Wires run through the middle of our robot joints, inside a motor shaft that spins at 3,000 rpm. They need a lining that turns slowly with the joint's output, and the same piece drives the output encoder.

Measure from the output face backward. The output has an 18.05 mm bore from 1 to 12.5 mm, closed in front by a lip with a 16 mm opening. The motor shaft is 19 mm inside and ends at 88.5 mm. In its end sits a ball bearing, 15 x 21 x 4, from 84.5 to 88.5 mm. Right behind it comes the encoder ring, 15 mm bore, up to 91 mm. In some joints a slip ring capsule, 12.4 mm in diameter and 39 mm long, goes in from the back. The load is only the wires' drag. Two per arm, 600 a year.

The spinning shaft must never touch this tube, so it is held at both ends: bonded in the output in front, and centred by the small bearing behind. Between them it is 18 mm outside, which leaves 0.5 mm all round in the 19 mm shaft.

I turn it from 6061, 90 mm long. The bore is 12.5 mm, so the slip ring capsule goes in with 0.1 mm for the bond, and the wall is 2.75 mm. The front end stops against the output's lip over 11.5 mm of bonded length. Its bore flares to 16 mm there, to match the opening and give the wires no edge.

At the back, one seat of 14.98 mm, 6.5 mm long, takes both bearing and encoder ring, so the ring runs as true as the bearing. A small shoulder, 16.2 mm in diameter, places the bearing by its inner ring only, then tapers out to the full 18 mm.

The part in build123d (millimetres):

```python
"""Cable tube 25. Bonded in the gear's output while a bearing in the motor shaft centres its other end. That bearing and the encoder's ring share one seat.
z = 0 lies 21 mm behind the output face, and +z points toward that face."""

from collections import namedtuple
from types import SimpleNamespace as Sizes
from build123d import *

SNUG = 0.02
Ring = namedtuple("Ring", "name bore d w")
B6805 = Ring("Large bearing", 25, 37, 7)
B6702 = Ring("Small bearing", 15, 21, 4)
LARGE = Sizes(name="Large", bearing=B6805, tail=B6702, seal=Ring("Large input seal", 32, 42, 4), cam_bore=28, tight=0.07, tube=18, tube_bore=12.5,
              brake_d=60, brake_t=13, brake_pcd=52, brake_screw=(3, 14), brake_grip=9.5, flats=23.8, shield=5,
              ring_split=26, reader_d=38, reader_pcd=48, capsule=39, rings=24, stub=(5, 9))
SEAL_PLATE_T = 1.5
BEARING_WALL = 3
BEARING_INSET = 1.2


def cartridge(**given):
    """A joint size, with the levels of its stack from the gear backward."""
    s = Sizes(**given)
    s.cup, s.teeth_from = s.size * 2.54, s.gear_back + SEAL_PLATE_T + 0.5
    s.stack_top = s.gear_back - 1 - s.coil
    s.stack_end = s.stack_top - s.stack
    s.rotor_top, s.rotor_end = s.stack_top + 2, s.stack_end - 1
    s.floor = s.stack_end - s.coil - 1
    s.rear = s.floor - s.core.shield
    s.rear_bearing_z = s.rear + BEARING_INSET
    s.boss_d, s.boss_top = s.core.bearing.d + 2 * BEARING_WALL, s.rear_bearing_z + s.core.bearing.w
    s.brake_back = s.rear - s.core.brake_t
    s.shaft_end, s.tube_end = s.brake_back - 2.5, s.brake_back - 5
    return s


S25 = cartridge(size=25, core=LARGE, flange=106, flange_top=8, pcd=98, screws=12, thread=4, pin=(4, 10, 5), barrel=90, case=89, face=21, disc=68,
                out_pcd=52, out_screws=8, out_thread=5, out_pin=(6, 10, 5), gear_back=-21, cup_top=12, teeth_w=10, bearing_z=0.5,
                stator=85, stack=13, coil=5.5, rim=2.2, gap_d=63, rotor=51, lead_r=37, lead_d=4.5)


def corners(profile):
    """(radius, z) of a turned outline that is given as (diameter, z) or (diameter, z, chamfer)."""
    points, out = [Vector(p[0] / 2, p[1]) for p in profile], []
    for k, (p, given) in enumerate(zip(points, profile)):
        beside = (points[k - 1], points[(k + 1) % len(points)])
        out += [p + (q - p).normalized() * given[2] for q in beside] if len(given) > 2 else [p]
    return [(p.X, p.Y) for p in out]


def outline(points, plane=Plane.XY):
    return plane * Face(Wire.make_polygon(points))


def half_section(profile):
    return outline(corners(profile), Plane.XZ)


def tube_profile(s):
    c, top = s.core, s.face - 1
    seat, shoulder = c.tail.bore - SNUG, s.shaft_end + c.tail.w
    return [(c.tube_bore, s.tube_end, 0.2), (seat, s.tube_end, 0.2), (seat, shoulder), (c.tail.bore + 1.2, shoulder), (c.tube, shoulder + 2),
            (c.tube, top, 0.2), (c.tube_bore, top, (c.tube - 2 - c.tube_bore) / 2)]


s = S25

with BuildPart() as tube:
    revolve(half_section(tube_profile(s)))

result = tube.part
```
